- Drives the rubber belt of a small swinging track that helps a 30 kg robot up stairs.
- Datum: the hub's flange face and axis; outboard is positive.
- Hub: flange 57 mm across; pilot 37.9 mm in diameter and 3.45 mm long; four M4 threads on a 46 mm circle. A 57 mm washer lies under the screw heads.
- Belt: 46 mm wide, centred at +1.8 mm, its inner face at 77.5 mm radius. Inside it has two rows of ribs, 3 mm high and 6.1 mm wide at the foot, 36 to a turn, with a 3 mm gap between the rows.
- Room: from -27 to +23.8 mm.
- Torque 12 N m peak. Stair edges strike the belt with 150 N and more.
- Wet, gritty, outdoors and indoors.
- Quantity: 800 a year.

Thirty-six teeth, a guide ridge and a springy body in one piece, 800 times a year, call for a mould. PA6 is tough enough for knocks.

The wheel is 38 mm wide. Its teeth are 3 mm high on a 2.6 mm rim, and a ridge 2.2 mm wide at the foot runs in the belt's 3 mm gap to keep it on track. Eighteen curved spokes, 2.1 mm thick, bend when a stair edge strikes.

Rim, hub ring, teeth and spokes taper by 0.6 degrees from the middle plane, so the mould parts there and both halves draw freely.

The bolting web is 3.6 mm thick, 0.15 mm more than the hub's pilot is long. The screws therefore clamp the plastic first. As it creeps, the washer closes on the metal pilot and the screws stay tight. At 12 N m each of the four screws has 12,000/(4 x 23) = 130 N to pass on.

The part in CadQuery (millimetres):

```python
"""Flipper wheel. z = 0 is its middle plane, 1.8 mm outboard of the hub's flange face; z points outboard."""

from math import cos, radians, sin, tan
import cadquery as cq

WHEEL_TEETH = 36
WHEEL_R = 77.5
RIB_H = 3
FLIPPER_WHEEL_W = 38
RIDGE_W = 2.4
SPOKES = 18
WEB_T = 3.6
WHEEL_BORE = 38
WHEEL_PCD = 46
WHEEL_DRAFT = 0.6
HUB_RING = 31
CLEARANCE = {2: 2.4, 2.5: 2.9, 3: 3.4, 4: 4.5, 5: 5.5, 6: 6.6}


def polar(r, angle):
    return r * cos(radians(angle)), r * sin(radians(angle))


def turned(*points):
    """Revolves (diameter, z) points about Z."""
    profile = cq.Workplane("XZ").polyline([(d / 2, z) for d, z in points]).close()
    return profile.revolve(360, (0, 0, 0), (0, 1, 0))


def band(r0, r1):
    return [(2 * (r0 + e), z) for z, e in levels] + [(2 * (r1 - e), z) for z, e in levels[::-1]]


def spoke_section(arc, thickness, z):
    return arc.offset2D(thickness / 2)[0].translate(cq.Vector(0, 0, z))


def tooth_section(e, z):
    points = [(rim - 1, -2 + e), (WHEEL_R - e, -1.5 + e), (WHEEL_R - e, 1.5 - e), (rim - 1, 2 - e)]
    return cq.Wire.makePolygon([cq.Vector(x, y, z) for x, y in points], close=True)


width = FLIPPER_WHEEL_W

half, rim = width / 2, WHEEL_R - RIB_H
lean = half * tan(radians(WHEEL_DRAFT))
levels = ((-half, lean), (0, 0), (half, lean))

wheel = (
    turned(*band(rim - 2.6, rim))
    .union(turned(*band(HUB_RING - 1.4, HUB_RING + 1.4)))
    .union(turned((WHEEL_BORE, -WEB_T / 2), (61, -WEB_T / 2), (61, WEB_T / 2), (WHEEL_BORE, WEB_T / 2)))
    .union(turned((2 * rim - 2, -RIDGE_W / 2), (2 * WHEEL_R - 1, -0.9), (2 * WHEEL_R - 0.8, 0), (2 * WHEEL_R - 1, 0.9), (2 * rim - 2, RIDGE_W / 2)))
)

tooth = cq.Solid.makeLoft([tooth_section(e, z) for z, e in levels], True)
spiral = (
    cq.Workplane("XY")
    .moveTo(*polar(HUB_RING, 0))
    .threePointArc(polar(52, 10), polar(rim - 1.3, 24))
    .wire()
    .val()
)
spoke = cq.Solid.makeLoft([spoke_section(spiral, 2.1 - 2 * e, z) for z, e in levels], True)

teeth = cq.Workplane("XY").polarArray(0, 180 / WHEEL_TEETH, 360, WHEEL_TEETH).eachpoint(lambda loc: tooth.moved(loc))
spokes = cq.Workplane("XY").polarArray(0, 0, 360, SPOKES).eachpoint(lambda loc: spoke.moved(loc))
holes = (
    cq.Workplane("XY", origin=(0, 0, -WEB_T / 2))
    .polarArray(WHEEL_PCD / 2, 0, 360, 4)
    .circle(CLEARANCE[4] / 2)
    .extrude(WEB_T)
)

result = wheel.union(teeth).union(spokes).cut(holes)
```
